Two small wheels under a toy robot push it over hard floors. This is the rigid wheel that joins the axle to a soft tyre. Distances are along the axle from the robot's middle.

- Axle: steel, 2.5 mm, knurled from 21.2 to 25.5 mm and ending at 26.5 mm.
- Tyre: 26.2 mm bore before fitting, 32 mm outside once fitted, 6.6 mm wide. It must not creep off outward.
- The gear case's bearing boss ends at 19.9 mm; the wheel must not rub on it.
- The slot in the underbody runs from 19.4 to 28.8 mm.
- Torque: up to 35 mN·m, where a clutch slips. Load: up to 6.4 N.
- 200,000 a year.

Acetal suits a wheel that is pressed onto a knurled shaft and may brush a bearing boss: it is tough and slides well. It is injection moulded, parted under the flange.

The bore is 2.45 mm, 0.05 under the axle, and 6.3 mm deep. It is blind, so the outer face stays closed. A lead-in starts the press fit. At 35 mN·m the knurl sees 35 / 1.25 = 28 N round its edge.

The rim is 27 mm across and stretches the 26.2 mm tyre by 3%. A flange 29.4 mm across and 1.2 mm thick stops the tyre on the outside and stays 1.3 mm inside the tread's radius, clear of the floor.

Hub and rim are about 1.4 mm thick and the web is 1.5 mm, so the piece cools evenly. It runs from 20.2 to 28 mm, which leaves 0.3 mm to the boss and 0.8 mm to the slot.

CAD program (CadQuery, mm):

```python
"""Drive wheel."""

import math
import cadquery as cq

AXLE = 2.5
PRESS = 0.05
DRIVE_R, TYRE, DRIVE_X = 16, 2.5, (20.2, 28)
AXLE_X = (0.3, 26.5)


def turned(profile):
    """Corners (r, z) revolved about Z."""
    return cq.Workplane("XZ").polyline(profile).close().revolve(360, (0, 0, 0), (0, 1, 0))


def bore(d, start, end, lead_in=0.3):
    """A shaft's hole, with a lead-in at its start."""
    way = math.copysign(1, end - start)
    return turned([(0, start), (d / 2 + lead_in, start), (d / 2, start + way * lead_in), (d / 2, end), (0, end)])


(inner, outer), rim = DRIVE_X, DRIVE_R - TYRE
wheel = turned([(0, outer), (rim + 1.2, outer), (rim + 1.2, outer - 1.2), (rim, outer - 1.2), (rim - 0.07, inner), (rim - 1.4, inner),
                (rim - 1.5, outer - 1.5), (2.7, outer - 1.5), (2.6, inner), (0, inner)])
wheel = wheel.cut(bore(AXLE - PRESS, inner, AXLE_X[1]))

result = wheel
```
